Front shell of an LC fibre-optic plug. Sizes in mm from nose face and fibre axis.

- Port: body 4.42–4.52 square for 12; nose bore 3.0–3.2, 3.4 deep. Latch on top: root 3.3 wide, 5.65 above the underside; ears 4.3 wide, 5.05 high, catching at 8.6; 2.3 wide behind. Ledges at 4.1 high.
- A trigger presses the latch near 11.6.
- Ferrule holder: 1.85 nose, 45° cone from 3.7, 2.5 hexagon to 6.0. Centre it; allow about 5° of turn.
- Spring: 2.8 diameter, to 11.1.
- Rear body: spigot 3.08 square at 11.1, 3.13 at 14; then a full-height block with side lugs, 1.7 high, reaching 2.03 out, rear faces at 18.0.
- Clip: hooks on lower corners, 14.4–18.6; key 1.6 high enters the side at 15.55.
- 50 N pull, lugs to latch.
- V-0; no PEI; PC and PPSU need 1 mm walls.
- 800,000 yearly.

A 3.1 bore in a 4.47 square leaves 0.69 mm of wall, too thin for this shop's PC or PPSU, so the housing is moulded in PA6 V0. Two side halves form latch and windows, and a core pin draws from each end.

The latch is one piece with the shell. Its leaf, 0.63 thick and 3.3 wide, slopes up toward the ears, so a pull bends it less than a flat leaf would. At 50 N plain compression is 24 MPa, but bending counts for more. The ledges push at 4.1 or higher, at least 0.76 above the leaf's middle: 38 N·mm, or about 170 MPa in a leaf left free to bend, twice what even dry PA6 bears. The latch holds only if friction on the ledges, the trigger or the adapter's roof keeps the ears from rising. Damp nylon may yield even then, so this needs a test in an adapter before the production mould is made.

Inside, a conical seat centres the holder and a 2.62 hexagon pocket limits its turning to about 5°. A short funnel behind the pocket turns the hexagon into line at assembly.

From 14 mm back the shell is open above and below, which leaves two cheeks about 0.6 thick. They spring over the lugs, which catch in 2.45 x 2.3 windows. The cheek roots are rounded, and the lower corners are square for the clip's hooks.

CAD program (CadQuery, mm):

```python
"""Housing."""

from math import cos, radians, tan
import cadquery as cq

FRAME, FRAME_R = 4.47, 0.4
NOSE_BORE, NOSE_DEPTH = 3.1, 3.4
CATCH = 8.6
ROOT_X, ROOT_HEIGHT, EAR_Z = 1.2, 5.65, 5.05
ROOT_W, EAR_W, BEAM_W = 3.3, 4.3, 2.3
HALF = FRAME / 2
ROOT_Z = ROOT_HEIGHT - HALF
PLAY, DRAFT, EDGE = 0.1, 0.5, 0.3  # PLAY is a side, at moulded faces
LEAF_X, LEAF_R, RAMP_X, FLARE_X, EAR_X = 4.6, 3, 6.4, 6.6, 8.1
RAMP_Z = 3.92
SLOT_X, SLOT_H, LATCH_UNDER = 2.4, 0.35, [(4.3, 2.68), (7.4, 3.55)]  # gap under the latch
BEAM_Z, LATCH_END, LATCH_TOP, LATCH_T = 4.85, 13.3, 5.85, 0.8
CONE_X, FLANGE_END, TAIL_D = 3.7, 6, 1.85
HEX, HEX_PLAY, HEX_TURN, HEX_LEAD = 2.5, 0.06, 15, 0.3
HOUSING_L = 19.2
ROOM, ROOM_R, CHEEK_X = 3.05, 0.7, 14  # spring chamber, and the two springy cheeks behind it
WINDOW_X = 15.55
WINDOW_L = 2.45
WINDOW_H = 2.3
TAB_END = 18.6


def ring(corners):
    """Half section about the fibre's axis, from (x, diameter) corners."""
    return cq.Workplane("XY").polyline([(x, d / 2) for x, d in corners]).close()


def room(x):
    """Width of the housing's drafted chamber at x."""
    return ROOM + 2 * (x - FLANGE_END) * tan(radians(DRAFT))


def cone(d):
    """The corner (x, d) on the holder's 45 degree cone, and on its seat."""
    return CONE_X + (d - TAIL_D) / 2, d


def make_latch():
    under = HALF + SLOT_H
    side = (
        cq.Workplane("XZ")
        .moveTo(SLOT_X, HALF)
        .threePointArc((SLOT_X - SLOT_H / 2, HALF + SLOT_H / 2), (SLOT_X, under))
        .polyline(
            [*LATCH_UNDER, (LATCH_END, LATCH_TOP - LATCH_T), (LATCH_END, LATCH_TOP), (CATCH, BEAM_Z), (CATCH, EAR_Z),
             (EAR_X, EAR_Z), (RAMP_X, RAMP_Z), (LEAF_X, ROOT_Z), (ROOT_X, ROOT_Z), (ROOT_X, HALF)],
            includeCurrent=True,
        )
        .close()
        .extrude(EAR_W / 2, both=True)
    )
    side = side.edges("|Y").edges("<X").edges(">Z").fillet(FRAME_R)
    side = side.edges("|Y").edges(">X").edges(">Z").fillet(FRAME_R)
    leaf = cq.selectors.BoxSelector((LEAF_X - PLAY, -PLAY, ROOT_Z - PLAY), (RAMP_X + PLAY, PLAY, EAR_Z))
    side = side.edges("|Y").edges(leaf).fillet(LEAF_R)

    widths = [(0, ROOT_W), (FLARE_X, ROOT_W), (EAR_X, EAR_W), (CATCH, EAR_W), (CATCH, BEAM_W), (HOUSING_L, BEAM_W)]
    plan = (
        cq.Workplane("XY")
        .polyline([(x, -w / 2) for x, w in widths] + [(x, w / 2) for x, w in widths[::-1]])
        .close()
        .extrude(2 * EAR_Z)
    )
    return side.intersect(plan)


def make_nose_bore():
    return cq.Workplane("YZ").circle(NOSE_BORE / 2).extrude(NOSE_DEPTH, taper=DRAFT)


def make_chamber():
    throat, pocket, funnel = TAIL_D + 2 * PLAY, HEX + 2 * HEX_PLAY, FLANGE_END - HEX_LEAD
    corners = 1 / cos(radians(30))  # hexagon's width over corners, per width over flats

    # hexagon pocket; its funnel turns the flange into line
    chamber = (
        cq.Workplane("YZ", origin=(NOSE_DEPTH, 0, 0))
        .transformed(rotate=(0, 0, HEX_TURN))
        .polygon(6, pocket * corners)
        .workplane(offset=funnel - NOSE_DEPTH)
        .polygon(6, pocket * corners)
        .workplane(offset=HEX_LEAD)
        .polygon(6, ROOM * corners)
        .loft(ruled=True)
    )
    chamber = chamber.intersect(
        cq.Workplane("YZ").rect(ROOM, ROOM).extrude(FLANGE_END).edges("|X").fillet(ROOM_R)
    )
    seat = [(NOSE_DEPTH, 0), (FLANGE_END, 0), (FLANGE_END, FRAME), cone(FRAME), cone(throat), (NOSE_DEPTH, throat)]
    chamber = chamber.intersect(ring(seat).revolve(360, (0, 0, 0), (1, 0, 0)))

    # spring chamber
    front, back = (
        cq.Sketch().rect(room(x), room(x)).vertices().fillet(ROOM_R).reset()
        for x in (FLANGE_END, HOUSING_L)
    )
    spring = (
        cq.Workplane("YZ", origin=(FLANGE_END, 0, 0))
        .placeSketch(front, back.moved(cq.Location((0, 0, HOUSING_L - FLANGE_END))))
        .loft()
    )

    # gap between the cheeks, rounded at their roots
    gap = (
        cq.Workplane("XY")
        .polyline([(x, side * room(x) / 2) for x, side in ((CHEEK_X, -1), (HOUSING_L, -1), (HOUSING_L, 1), (CHEEK_X, 1))])
        .close()
        .extrude(HALF, both=True)
        .edges("|Z").edges("<X")
        .fillet(EDGE)
    )
    return chamber.union(spring).union(gap)


housing = (
    cq.Workplane("YZ")
    .rect(FRAME, FRAME)
    .extrude(HOUSING_L)
    .edges("|X")
    .fillet(FRAME_R)
    .faces("|X")
    .edges()
    .chamfer(EDGE)
)

# square lower corners for the clip's hooks
hook_corners = cq.Workplane("XY", origin=(CHEEK_X, 0, -HALF)).box(
    TAB_END - CHEEK_X, FRAME, FRAME_R, centered=(False, True, False)
)
housing = housing.union(hook_corners).union(make_latch())
housing = housing.cut(make_nose_bore()).cut(make_chamber())

window = (
    cq.Workplane("XY", origin=(WINDOW_X + WINDOW_L / 2, 0, 0))
    .box(WINDOW_L, FRAME, WINDOW_H)
    .edges("|Y")
    .fillet(EDGE)
)
housing = housing.cut(window)

result = housing
```
